Please design the first turn of a mixing auger, the one that lifts feed off the tub floor. It is welded round a vertical pipe of 355.6 mm diameter and turns clockwise seen from above at 25 rpm. Its leading end starts 15 mm above the floor. After 350° it meets the next flight, which has a pitch of 450 mm and an outer radius of 529 mm at the joint.

The tub wall's inside radius is 785 mm at the floor and about 819 at the joint. Feed has to be cleared from the whole floor, rise near the pipe and fall back outside. Two knife seats, 184 × 44 mm, go on top near the rim at 170° and 290°. In a jam the drive gives 7,000 N m, possibly all at the leading tip. Wet feed with some grit; one per machine, 40 a year.

A right-hand helix lifts when it turns clockwise from above. The 450 mm pitch follows the next flight, so this one climbs 437.5 mm in its 350°.

It is 10 mm S355, laser-cut flat and pulled into a helix on the pipe. A finished eye of 355.9 mm, as drawn, would not slide along every pipe, which may be 1% or 3.6 mm over size. So the flat blank's eye is cut to about 390 mm, set by the pipe as measured. It slips over the pipe, closes on it as the flight is pulled to its pitch, and can then be welded all round. At 40 a year, forming a flat blank needs no dedicated die.

The leading end reaches 765 mm, which leaves 20 mm to the wall and sweeps nearly the whole floor. From 30° to 140° the rim draws in to 584 mm, then narrows slowly to 529. That leaves about 290 mm at the joint for feed to fall back.

A jam at the tip means 7,000 / 0.765 = 9.2 kN. It acts mostly in the plate's own plane, where the plate is stiff.

The model, in CadQuery:

```python
"""Lower flight, about the pipe's axis; z = 0 is the underside of its leading end, 15 mm above the tub floor."""

import cadquery as cq
from math import cos, degrees, hypot, pi, radians, sin

WELD_PLAY = 0.3
CORE_D = 355.6
PITCH, FLIGHT_T, FLIGHT_SEAM, FLIGHT_END = 450, 10, 350, 690
FLIGHT_R, FLIGHT_TAPER, SWEEP_R = 620, 180, 765
RISE = PITCH / 2 / pi


def flight_r(angle):
    """The flight narrows upward; its leading end reaches out to sweep the floor."""
    sweep = cos(pi / 2 * min(max((angle - 30) / 110, 0), 1)) ** 2
    return FLIGHT_R - FLIGHT_TAPER * angle / FLIGHT_END + (SWEEP_R - FLIGHT_R) * sweep


def flight_point(r, angle, top=False):
    return cq.Vector(r * cos(radians(angle)), r * sin(radians(angle)), RISE * radians(angle) + top * FLIGHT_T * hypot(1, RISE / r))


def flight(start, end):
    sections, inner = [], (CORE_D + WELD_PLAY) / 2
    for angle in range(start, end + 1, 10):
        radii = [inner + (flight_r(angle) - inner) * (k / 5) ** 1.5 for k in range(6)]
        gap = degrees(0.095) * (angle == FLIGHT_SEAM) * (1 if angle == start else -1)  # root gap of the butt weld
        a, b = (flight_point(r, angle + gap / r) for r in (radii[0], radii[-1]))
        top = [flight_point(r, angle + gap / r, True) for r in radii[::-1]]
        sections.append(
            cq.Wire.assembleEdges(
                [
                    cq.Edge.makeLine(a, b),
                    cq.Edge.makeLine(b, top[0]),
                    cq.Edge.makeSpline(top, parameters=list(range(6))),
                    cq.Edge.makeLine(top[-1], a),
                ]
            )
        )
    return cq.Solid.makeLoft(sections)


result = cq.Workplane(obj=flight(0, FLIGHT_SEAM))
```
